This piece joins a robot's forearm to its bending wrist and encloses a right-angle gear drive in grease; its origin is where the forearm axis X, pointing to the tool, meets the bending axis Y. The forearm ends at x = -150 with a 62 mm spigot, a 6 mm dowel at z = -43, a 68 x 2 O-ring and eight M8 screws, driven from its side on a 130 mm circle, 8° either side of each diagonal; 62 mm shaft bearings sit between there and x = -40. A reducer seats at y = -50 on a 126 mm pilot with eight M8 screws on a 108 mm circle, 18, 50, 82 and 114° either side of +X, a 52 mm bearing sits at y = 50 to 57 with a 55 mm seal outside it, and the wrist turns past at y = -55.5 and 68. It sees 600 N m at peak and must keep water out to IP67; 600 a year are needed.

Two hollow cylinders cross here, with seats on three sides. A sand casting in A356 gives that shape with cores, and the seats are bored afterwards.

The tube round the shaft bearings is 82 mm outside and 62 inside. At 600 N m its modulus of 36,400 mm³ sees 16 MPa, so the 10 mm wall is ample.

The screws sit in pairs near the diagonals, so the forearm flange is a square with cut corners. It is 16 mm thick and tapped right through, which gives an M8 screw about two diameters of thread.

On the reducer's side the barrel widens to a 144 mm disc, and 11 mm of metal lies under the screw heads. The other end is an 86 mm barrel, bored for the bearing and the seal. Ribs brace the flange and the disc. Two threaded ports let grease in and out, and the outside is painted.

CAD program (CadQuery, mm):

```python
"""Wrist neck."""

from math import cos, radians, sin, tan
import cadquery as cq

PRESS = 0.02  # a pressed shaft is this much larger than its bore


def polar(radius, angle):
    return radius * cos(radians(angle)), radius * sin(radians(angle))


def both_sides(points):
    """The points, then their mirror images across the first axis, in order round an outline."""
    return [*points, *[(u, -v) for u, v in reversed(points)]]


def along_forearm(profile):
    """The solid that an outline of (x, radius) sweeps about X."""
    return cq.Workplane("XY").polyline(profile).close().revolve(360, (0, 0, 0), (1, 0, 0))


def along_barrel(profile):
    """The solid that an outline of (radius, y) sweeps about Y."""
    return cq.Workplane("XY").polyline(profile).close().revolve(360, (0, 0, 0), (0, 1, 0))


FOREARM_LENGTH = 1295
J5_BOLTS = both_sides([polar(54, a) for a in (18, 50, 82, 114)])
NECK_R, BARREL_R = 41, 43
NECK_HALF, NECK_CORNER, NECK_FLANGE_T = 61, 42, 16  # the flanges stand out so far that a straight driver passes the forearm
NECK_FLANGE = both_sides([(NECK_HALF, NECK_CORNER), (NECK_CORNER, NECK_HALF), (-NECK_CORNER, NECK_HALF), (-NECK_HALF, NECK_CORNER)])
NECK_X = 1145 - FOREARM_LENGTH
NECK_BOLTS = [polar(65, start + 90 * k) for start in (37, 53) for k in range(4)]
NECK_Y = (-53, 66)
B6808 = (40, 52, 7)  # sealed ball bearing: bore, outside, width
SUPPORT_Y = 50

# The neck, its flange and the barrel
neck = along_forearm([(NECK_X + NECK_FLANGE_T - 1, 0), (NECK_X + NECK_FLANGE_T - 1, NECK_R + 6),
                      (NECK_X + NECK_FLANGE_T + 7, NECK_R), (0, NECK_R), (0, 0)])
flange = (cq.Workplane("YZ", origin=(NECK_X, 0, 0))
          .polyline(NECK_FLANGE).close().extrude(NECK_FLANGE_T)
          .edges("|X").fillet(8))
ribs = (cq.Workplane("XY")
        .polyline(both_sides([(NECK_X + 10, 56), (NECK_X + 62, NECK_R - 2)])).close()
        .extrude(5, both=True))  # a rib on each side
screw_rib = (cq.Workplane("XY")
             .polyline([(38, -40), (68, -40), (38, -24)]).close()
             .extrude(4, both=True))  # and one between the J5 screws
barrel = along_barrel([(0, NECK_Y[0]), (72, NECK_Y[0]), (72, -41), (69, -38),
                       (BARREL_R, -38), (BARREL_R, NECK_Y[1]), (0, NECK_Y[1])])
skin = neck.union(flange).union(ribs).union(screw_rib).union(barrel)

# The cast room inside
room = along_forearm([(NECK_X - 5, 0), (NECK_X - 5, 27), (-39, 27), (-36, 30), (0, 30), (0, 0)]).union(
    along_barrel([(0, -60), (28, -60), (28, -20), (32, -17), (32, 24), (18, 32), (18, 75), (0, 75)]))

# Turned seats, each with a lead-in
carrier_seat = along_barrel([(0, NECK_Y[0]), (63.8, NECK_Y[0]), (63, NECK_Y[0] + 0.8), (63, -50),
                             (31, -50), (31, -16), (0, -16)])
bearing_r = (B6808[1] - PRESS) / 2
bearing_seat = along_barrel([(0, NECK_Y[1]), (28.3, NECK_Y[1]), (27.5, NECK_Y[1] - 0.8), (27.5, NECK_Y[1] - 7),
                             (bearing_r + 0.5, NECK_Y[1] - 7), (bearing_r, NECK_Y[1] - 7.5), (bearing_r, SUPPORT_Y),
                             (24, SUPPORT_Y), (24, SUPPORT_Y - 31), (0, SUPPORT_Y - 31)])
neck_bore = along_forearm([(NECK_X, 0), (NECK_X, 31.8), (NECK_X + 0.8, 31), (-40, 31),
                           (-40, 29), (-35, 29), (-35, 0)])

# J5 screws and the spot faces for their washers
j5_holes = cq.Workplane("XZ", origin=(0, -50, 0)).pushPoints(J5_BOLTS).circle(4.5).extrude(-11)
j5_spot_faces = cq.Workplane("XZ", origin=(0, -39, 0)).pushPoints(J5_BOLTS).circle(8).extrude(-3)

# The flange's threads, dowel hole and O-ring groove
neck_threads = cq.Workplane("YZ", origin=(NECK_X, 0, 0)).pushPoints(NECK_BOLTS).circle(4).extrude(NECK_FLANGE_T)
neck_pin = along_forearm([(NECK_X, 0), (NECK_X, 3), (NECK_X + 9, 3), (NECK_X + 9, 2.9), (NECK_X + 10, 2.9),
                          (NECK_X + 10 + 2.9 * tan(radians(20)), 0)]).translate((0, 0, -43))
neck_groove = cq.Workplane("YZ", origin=(NECK_X, 0, 0)).circle(36.7).circle(34).extrude(1.6)

# A drilled dot that marks the joint's zero
zero_mark = (cq.Workplane("XZ", origin=(0, -48, 0))
             .polyline([(0, 74), (1.5, 74), (1.5, 70), (0, 70 - 1.5 * tan(radians(20)))]).close()
             .revolve(360, (0, 0, 0), (0, 1, 0)))

# Threads for the grease nipples
grease_below = cq.Workplane("XY", origin=(0, 14, -43)).circle(5).extrude(14)
grease_above = cq.Workplane("XY", origin=(0, -14, 43)).circle(5).extrude(-14)

result = (skin.cut(room)
          .cut(carrier_seat).cut(j5_holes)
          .cut(bearing_seat).cut(j5_spot_faces)
          .cut(neck_bore).cut(neck_threads).cut(neck_pin)
          .cut(zero_mark)
          .cut(grease_below).cut(grease_above)
          .cut(neck_groove))
```
